- First reduction in a small gear motor: takes 500 rpm down to 125 rpm and drives the next wheel.
- Datum: top of the gear plate, on which it runs. Fixed pin: 2.00 mm.
- Driver: nylon pinion, 12 teeth, module 0.4, 20°, shift +0.3, 12.0 mm away; teeth end at 1.8 mm, with the upper 0.2 mm chamfered on tips and flanks, and may rise 0.8 mm. The gear is lowered over its end, sometimes tooth on tooth.
- Driven: 40-tooth steel wheel, module 0.5, 20°, shift −0.3, 13.0 mm away, from 2.8 to 5.0 mm; it may rise 0.3 mm. Ratio 3.33 : 1.
- Cover: underside at 13.58 mm, with a 90° countersink 3.0 mm wide round the pin; it limits upward travel, with the motor in any position, cold or warm.
- Tooth load on the driven wheel: about 7 N running, 24 N in a jam, friction left out.
- Quiet; greased once. 50,000 a year.

Quiet running against a nylon pinion points to unfilled acetal: an unlike plastic, precise to mould and slippery on the steel pin.

The 48-tooth wheel lies from 0.2 to 1.8 mm. Even lifted by its full float it stays under the steel wheel at 2.8 mm and keeps 1.1 mm of mesh, chamfers included. Its lower tooth ends are chamfered 0.2 mm high, as the driver's upper ends are, so teeth that land on a chamfer turn into mesh. The chamfers take 0.3 mm off each tip, but the teeth reach 0.8 mm into each other: 0.2 mm of flat can still land on flat, and the gear must then be turned a little as it is lowered.

The 12-tooth pinion runs up to 5.5 mm, which covers the driven wheel at every float. Its teeth are the limit in a jam; 24 N leaves little to spare when warm and needs a test.

Above it, a plain stem 4.4 mm across, with 1° of draft, reaches 13.08 mm. That leaves 0.5 mm under the cover for tolerances and warm growth. The gate would leave a stub on this rubbing end, so it lies in a notch 0.6 mm deep, and three quarters of the ring outside the cover's countersink, 3.0 to 4.1 mm across, remain for thrust: about 4.7 mm², half of the stem's end.

The part in FreeCAD (millimetres):

```python
"""First gear."""

from math import acos, cos, pi, radians, sin, tan
import FreeCAD as App
import Part
from FreeCAD import Vector

DRAFT = 1
CAN_H = 40
PLATE = 1.21
COVER_Z = CAN_H - PLATE
GEAR_PLATE_Z = 24
GEAR_BORE = 2.11
STAGES = [(0.4, 12, 48, 0.2, 1.8), (0.5, 12, 40, 2.8, 5), (0.6, 12, 33, 5.5, 7.7), (0.6, 12, 33, 8.2, 11.2)]  # the second wheel passes over the rotor's pinion, clear of its float
SHIFT, BACKLASH, PRESSURE = 0.3, 0.2, radians(20)  # shift and backlash in modules
TOOTH_LEAD, LEAD_SHIFT = 0.2, 0.75  # the first stage's tooth ends are chamfered so high, to an outline with so much less shift
DECK_Z = GEAR_PLATE_Z + PLATE
STEM_R = 2.2
STEM_FLOAT, GATE_SINK = 0.5, 0.6  # the acetal gear has more room to grow when warm, and its gate lies in a notch below its thrust face
STEM_TOP = COVER_Z - DECK_Z - STEM_FLOAT


def teeth(z, module, count, shift):
    """Involute spur outline with round roots; one tooth points along +x."""
    base, tip, root = module * count / 2 * cos(PRESSURE), module * (count / 2 + 1 + shift), module * (count / 2 - 1.25 + shift)
    half = (pi / 2 + 2 * shift * tan(PRESSURE) - BACKLASH / 2) / count + tan(PRESSURE) - PRESSURE
    radii = [root + 0.35 * module + (tip - root - 0.35 * module) * k / 4 for k in range(5)]
    rolls = [acos(min(1, base / r)) for r in radii]
    flank = [(r, half - tan(roll) + roll) for r, roll in zip(radii, rolls)]
    pitch = 2 * pi / count

    def at(r, a):
        return Vector(r * cos(a), r * sin(a), z)

    def spline(points):
        curve = Part.BSplineCurve()
        curve.interpolate(points)
        return curve.toShape()

    edges = []
    for k in range(count):
        mid = k * pitch
        up = [at(r, mid - a) for r, a in flank]
        down = [at(r, mid + a) for r, a in flank[::-1]]
        edges += [
            spline(up),
            Part.Arc(up[-1], at(tip, mid), down[0]).toShape(),
            spline(down),
            Part.Arc(down[-1], at(root, mid + pitch / 2), at(radii[0], mid + pitch - flank[0][1])).toShape(),
        ]
    return Part.Wire(edges)


def pinion(z, stage):
    return teeth(z, STAGES[stage][0], STAGES[stage][1], SHIFT)


def wheel(z, stage, less=0):
    return teeth(z, STAGES[stage][0], STAGES[stage][2], -SHIFT - less)


def tooth_ends(full_z, end_z):
    """Chamfered on tips and flanks, the first stage's teeth turn into mesh where they land on a chamfer."""
    return Part.makeLoft([wheel(full_z, 0), wheel(end_z, 0, LEAD_SHIFT)], True, True)


# A hub that stands on the gear plate, the wheel of one stage and the pinion of the next.
low, high = STAGES[0][3:]
pinion_top = STAGES[2][3]
hub = Part.makeCylinder(STEM_R, low)
wheel_body = Part.Face(wheel(low + TOOTH_LEAD, 0)).extrude(Vector(0, 0, high - low - TOOTH_LEAD))
pinion_body = Part.Face(pinion(high, 1)).extrude(Vector(0, 0, pinion_top - high))

# a stem reaches up to the cover
stem_h = STEM_TOP - pinion_top
stem = Part.makeCone(STEM_R, STEM_R - stem_h * tan(radians(DRAFT)), stem_h, Vector(0, 0, pinion_top))
gear = hub.multiFuse([tooth_ends(low + TOOTH_LEAD, low), wheel_body, pinion_body, stem])
gear = gear.cut(Part.makeCylinder(GEAR_BORE / 2, STEM_TOP))

# the bore's mouth and a quarter of the stem's end are sunk for the gate
mouth_r = GEAR_BORE / 2 + 0.05
gate_z = STEM_TOP - GATE_SINK
grow = GATE_SINK * tan(radians(5 * DRAFT))
mouth = Part.makeCone(mouth_r, mouth_r + grow, GATE_SINK, Vector(0, 0, gate_z))
quarter = Part.makeWedge(0, 0, 0, -grow, -grow, STEM_R, GATE_SINK, STEM_R, STEM_R + grow, STEM_R + grow)
quarter.Placement = App.Placement(
    Vector(0, 0, gate_z),
    App.Rotation(Vector(0, 0, 1), 45) * App.Rotation(Vector(1, 0, 0), 90),
)
gate = mouth.fuse(quarter).removeSplitter()

result = gear.cut(gate)
Part.show(result)
```
